The lower half of a swivelling jet head, which is also the pump's casing. Measure from the middle of its underside, z up, mm; the outlet faces +y.

- It turns endlessly, under water, in a fixed plain ring: bore 60.6 at the top, narrowing to 60.3 at its lower end at z = -12.7, top face at z = -2.5, flange 80 across. The fixed sleeve below ends at z = -13.
- A flat plate, held by three 2.9 × 13 tapping screws at 25 radius, at 90, 210 and 330°, keeps it from lifting out.
- The impeller is 58 across, with an eye of 34. Its open blades have their lower edges at z = 3.2 and turn at 3,000 rpm, clockwise seen from above.
- The upper half seats at z = 7.5 and is screwed on with the same screws at 50 radius, at -47, 30, 150 and 227°. Its screw eyes rest at z = 18.5, and its roof's underside is at z = 22.
- The outlet is 34 × 16, from x = -2 to 32 and z = 4 to 20. Fingers must stay out.
- Handle parts from x = ±74.5 outward come down to z = 4.5, and beyond x = ±82.4 to z = -1.5.
- Thrust is 2.3 N; water is chlorinated; 50,000 a year.

Forces are small, but the part sits in sun and its clearances matter, so it is injection-moulded ASA with a floor of about 2.2 mm.

The floor ends 1 mm below the blades, or 0.5 mm when the head lifts until its plate meets the sleeve. That is close enough to limit leakage back to the eye and wide enough for moulding scatter. The inlet narrows from 19 to 17 mm radius and leads water into the eye.

A neck 60 mm across, which tapers to 59.6 at its end, turns in the ring with about 0.34 mm a side. A narrow ring of 34.5 to 36.5 mm radius bears on the flange, which keeps friction at a small radius. The neck ends at z = -13.5, so the retaining plate clears the sleeve by 0.5 mm and cannot clamp the head.

A rib from the outlet's corner runs to within about 3 mm of the impeller and peels the water off into the jet. Three vanes divide the outlet into gaps under 8 mm against fingers. They stand on the floor, so no slide is needed. A flat fin on the edge tops out at z = 3.2, under the handle's parts.

The part in build123d (millimetres):

```python
"""Head body."""

from functools import cache
from math import cos, radians, sin, tan
from build123d import *

DRAFT, RIB_DRAFT = 1, 0.6
PILOT = 2.3
BOSS = 6.6
HEAD_Z = 183
HEAD_R = 60.5
HEAD_H = 25
HEAD_WALL = 2.2
HEAD_WAIST = 3.5
HEAD_SEAM = 7.5
NOZZLE_Y = 55
NOZZLE_X, NOZZLE_Z = (-2, 32), (4, 20)  # 15 off centre, so that the jet turns the head with 35 mN m
CAP_TOP = 3
CAP_SCREWS, CAP_SCREW_R, CAP_BOSS_TOP = (-47, 30, 150, 227), 50, 18.5
NECK_R, NECK_END, NECK_SCREWS, NECK_SCREW_R = 30, -13.5, (90, 210, 330), 25
SEAT_Z = 178.5
SEAT_R = 32.5
IMPELLER_R = 29
EYE_R = 17
CUT = Mode.SUBTRACT
FAR = 300


def outline(corners):
    """A closed outline through corners (x, y) or (x, y, radius)."""
    points, ends, edges = [Vector(*c[:2]) for c in corners], [], []
    for i, p in enumerate(points):
        r = corners[i][2] if len(corners[i]) > 2 else 0
        a, b = (points[i - 1] - p).normalized(), (points[(i + 1) % len(points)] - p).normalized()
        half = radians(a.get_angle(b)) / 2
        ends.append((p + a * (r / tan(half)), p + (a + b).normalized() * (r / sin(half) - r), p + b * (r / tan(half))) if r else (p,))
    for here, there in zip(ends, ends[1:] + ends[:1]):
        edges += [Edge.make_three_point_arc(*here)] if len(here) > 1 else []
        edges.append(Edge.make_line(here[-1], there[0]))
    return Wire(edges)


def inset(corners, by):
    """The corners of an outline that lies further in."""
    points, moved = [Vector(*c[:2]) for c in corners], []
    hand = 1 if sum(p.cross(q).Z for p, q in zip(points, points[1:] + points[:1])) > 0 else -1
    for i, p in enumerate(points):
        a, b = (p - points[i - 1]).normalized(), (points[(i + 1) % len(points)] - p).normalized()
        q = p + Vector(-a.Y - b.Y, a.X + b.X) * (hand * by / (1 + a.dot(b)))
        r = corners[i][2] if len(corners[i]) > 2 else 0
        moved.append((q.X, q.Y, r and max(r - by * (1 if hand * a.cross(b).Z > 0 else -1), 0.3)))
    return moved


def rect(w, l, r=0, at=(0, 0)):
    return [(at[0] + sx * w / 2, at[1] + sy * l / 2, r) for sx, sy in ((-1, -1), (1, -1), (1, 1), (-1, 1))]


def span(x0, x1, y0, y1, r=0):
    return rect(abs(x1 - x0), abs(y1 - y0), r, ((x0 + x1) / 2, (y0 + y1) / 2))


def prism(corners, z0, z1, draft=0, plane=Plane.XY):
    """The outline at z0, carried to z1 and leaning in on the way by the draft."""
    start = plane.offset(z0) * outline(corners)
    if not draft:
        return Solid.extrude(Face(start), plane.z_dir * (z1 - z0))
    return Solid.make_loft([start, plane.offset(z1) * outline(inset(corners, abs(z1 - z0) * tan(radians(draft))))], ruled=True)


def post(d, z0, z1, at=(0, 0), draft=0, plane=Plane.XY):
    """A round boss or hole of diameter d at z0, narrowing toward z1 by the draft."""
    foot = Plane(plane.from_local_coords((*at, z0)), plane.x_dir, plane.z_dir * (1 if z1 > z0 else -1))
    high = abs(z1 - z0)
    return Solid.make_cone(d / 2, d / 2 - high * tan(radians(draft)), high, foot) if draft else Solid.make_cylinder(d / 2, high, foot)


def pilot(d, z0, z1, at):
    """The hole that a screw cuts its thread in, drawn from its mouth at z0."""
    return post(d + 0.1, z0, z1, at, RIB_DRAFT)


def rib(a, b, thick, z0, z1, draft=RIB_DRAFT):
    """A wall from a to b, this thick at its free edge z0 and growing toward its root z1."""
    a, b = Vector(*a), Vector(*b)
    side = (b - a).normalized().rotate(Axis.Z, 90) * (thick / 2)
    return prism([(p.X, p.Y) for p in (a - side, b - side, b + side, a + side)], z0, z1, -draft)


def turned(profile, at=(0, 0)):
    """The profile (radius, z) revolved about an upright axis."""
    return Pos(*at) * Solid.revolve(Face(Plane.XZ * outline(profile)), 360, Axis.Z)


def polar(r, angle):
    return r * cos(radians(angle)), r * sin(radians(angle))


def drum(t, z0, z1, draft):
    """The head's plan, a circle with a flat for the nozzle, t inside its skin."""
    by = t + abs(z0 - HEAD_WAIST) * tan(radians(DRAFT))
    return post(2 * (HEAD_R - by), z0, z1, draft=draft) & prism(span(-FAR, FAR, -FAR, NOZZLE_Y - by), z0, z1, draft)


def nozzle(z0, z1):
    return prism(span(*NOZZLE_X, NOZZLE_Y - 10, FAR), z0, z1, DRAFT)


def lower_fin():
    """It passes under the handle's parts."""
    return prism([(53, -21), (76.5, -21, 2), (78.5, -14, 1), (71, -13.4, 2), (57, 6)], HEAD_WAIST - 0.3, 0.6)


EYE_Z = HEAD_WALL - 0.6


@cache
def make_head_body():
    with BuildPart() as body:
        add([drum(0, HEAD_WAIST, 0, 22), drum(0, HEAD_WAIST, HEAD_SEAM, DRAFT)])
        fillet(body.edges().group_by(Axis.Z)[0], 2)
        add(drum(HEAD_WALL + 0.2, HEAD_SEAM - 1, HEAD_SEAM + 2.5, DRAFT))
        add(lower_fin())
        add(drum(HEAD_WALL + 1.6, HEAD_SEAM + 3, HEAD_WALL, DRAFT), mode=CUT)
        add(nozzle(HEAD_SEAM + 4, NOZZLE_Z[0]), mode=CUT)
        add(turned([(0, 1), (NECK_R, 1), (NECK_R - 0.2, NECK_END), (0, NECK_END)]))
        add(turned([(SEAT_R + 2, 1), (SEAT_R + 4, 1), (SEAT_R + 4, SEAT_Z + 2 - HEAD_Z), (SEAT_R + 2, SEAT_Z + 2 - HEAD_Z)]))  # it bears on the glide ring
        add(post(5, 1, -2.8, (0, 7 - HEAD_R), 5))
        add(turned([(0, -0.5), (EYE_R + 2, -0.5), (EYE_R, EYE_Z), (EYE_R, HEAD_WALL + 1), (0, HEAD_WALL + 1)]), mode=CUT)  # the pump's inlet funnel
        bore = post(2 * (NECK_R - 2.2), NECK_END - 1, 0, draft=RIB_DRAFT)
        add(bore.cut(*(prism(rect(12, BOSS - 0.6, 2.9, (NECK_SCREW_R + 3, 0)), NECK_END - 2, 1, -RIB_DRAFT).rotate(Axis.Z, a) for a in NECK_SCREWS)), mode=CUT)
        add([post(BOSS - 0.6, CAP_BOSS_TOP, 1, polar(CAP_SCREW_R, a), -DRAFT) for a in CAP_SCREWS])
        add(rib((NOZZLE_X[1] + 1.2, NOZZLE_Y - 8.4), polar(IMPELLER_R + 3, 50), 1.6, HEAD_H - CAP_TOP - 0.4, 1))  # the cutwater
        guards = [NOZZLE_X[0] + (NOZZLE_X[1] - NOZZLE_X[0]) * k / 4 for k in (1, 2, 3)]
        add([rib((x, NOZZLE_Y - 11.5), (x, NOZZLE_Y - 1.5), 1.3, NOZZLE_Z[1] - 0.4, 2) for x in guards])  # they keep fingers out
        add([pilot(PILOT, CAP_BOSS_TOP, CAP_BOSS_TOP - 14, polar(CAP_SCREW_R, a)) for a in CAP_SCREWS], mode=CUT)
        add([pilot(PILOT, NECK_END, 0, polar(NECK_SCREW_R, a)) for a in NECK_SCREWS], mode=CUT)
    return body.part


result = make_head_body()
```
